On the right of a tracked mower, something must hold the outer end of the sprocket's shaft. Datum is the shaft's axis; all sizes are seen from the side.

- A flange bearing, 86 mm square with four M10 bolts on a 64 mm square, sits on the inboard face.
- A 6 mm bracket on the frame lies against the outboard face, with M10 bolts 156 mm ahead of the axis, one 9 mm below it and one 33 mm above.
- The wheel beam's top lies 31 mm below the axis and ends 141 mm ahead of it.
- The track wraps round the rear, its lugs' tips 75 mm from the axis.

The shaft pulls with 1.7 kN, forward and 28 degrees down. The part must come off, so that the sprocket can be changed. Mud, stones; 300 a year.

The pull acts about 156 mm behind the bracket's bolts and turns the plate about them with some 145 N m. In 5 mm S235, 78 mm high at the bolts, that and the direct push give under 50 MPa with the holes taken off.

Sideways a flat plate is soft, so the top edge is folded inboard into a 30 mm flange. Its top lies 54 mm above the axis, below the lugs. The rear edge stops 48 mm behind the axis, which keeps the corners inside the 75 mm circle. At the front the lower edge steps up to 24 mm below the axis and clears the beam by 7 mm.

The outline is laser-cut. The 11 mm holes are drilled after folding, because the upper ones lie near the bend and would be drawn oval.

CAD program (build123d, mm):

```python
"""Right outer plate."""

from build123d import *

SPROCKET_X = 599
SPROCKET_Z = 221
PLATE_T = 5
PLATE_X0 = 424
PLATE_TOP = 275
PLATE_FLANGE = 30
BRACKET_X = 443
BRACKET_BOLT_ZS = (212, 254)
FLANGE_BOLTS = 64
CLEAR = {3: 3.4, 5: 5.5, 6: 6.6, 8: 9, 10: 11, 12: 13.5}
CUT = Mode.SUBTRACT


def outline(*corners):
    """A polygon; a third number rounds that corner."""
    with BuildSketch() as s:
        Polygon(*[c[:2] for c in corners], align=None)
        for x, y, r in (c for c in corners if len(c) == 3):
            fillet(s.vertices().sort_by_distance((x, y, 0))[0], r)
    return s.sketch


def inset(points, t):
    """The polyline moved t to its left."""
    normals = [(Vector(b) - Vector(a)).normalized().rotate(Axis.Z, 90) for a, b in zip(points, points[1:])]
    pairs = zip(normals[:1] + normals, normals + normals[-1:])
    return [tuple(Vector(p) + (m + n) * (t / (1 + m.dot(n))))[:2] for p, (m, n) in zip(points, pairs)]


def folded(points, t, r=None):
    """The section of sheet that is folded along points, with its metal to their left and an inside radius r."""
    r, near, far = r or t, list(points), inset(points, t)
    for k in range(1, len(points) - 1):
        left = (Vector(points[k]) - Vector(points[k - 1])).cross(Vector(points[k + 1]) - Vector(points[k])).Z > 0
        near[k], far[k] = (*near[k], r + t * left), (*far[k], r + t * (not left))
    return outline(*near, *far[::-1])


def make_outer_plate():
    """The left one. It is drawn about the sprocket's axis, its outer face at y = 0."""
    front, back, top, foot, step = PLATE_X0 - SPROCKET_X, 48, PLATE_TOP - SPROCKET_Z, -46, -24
    with BuildPart() as p:
        extrude(Plane.YZ * folded([(PLATE_FLANGE, top), (0, top), (0, foot)], PLATE_T), -front, both=True)
        with BuildSketch(Plane.XZ):
            add(outline((front, top + 1), (front, step, 5), (-95, step, 5), (-75, foot, 5), (back, foot, 10), (back, top + 1)))
            with GridLocations(FLANGE_BOLTS, FLANGE_BOLTS, 2, 2):
                Circle(CLEAR[10] / 2, mode=CUT)
            with Locations(*[(BRACKET_X - SPROCKET_X, z - SPROCKET_Z) for z in BRACKET_BOLT_ZS]):
                Circle(CLEAR[10] / 2, mode=CUT)
        extrude(amount=PLATE_FLANGE, both=True, mode=Mode.INTERSECT)
    return p.part


with BuildPart() as p:
    add(make_outer_plate().mirror(Plane.XZ))

result = p.part
```
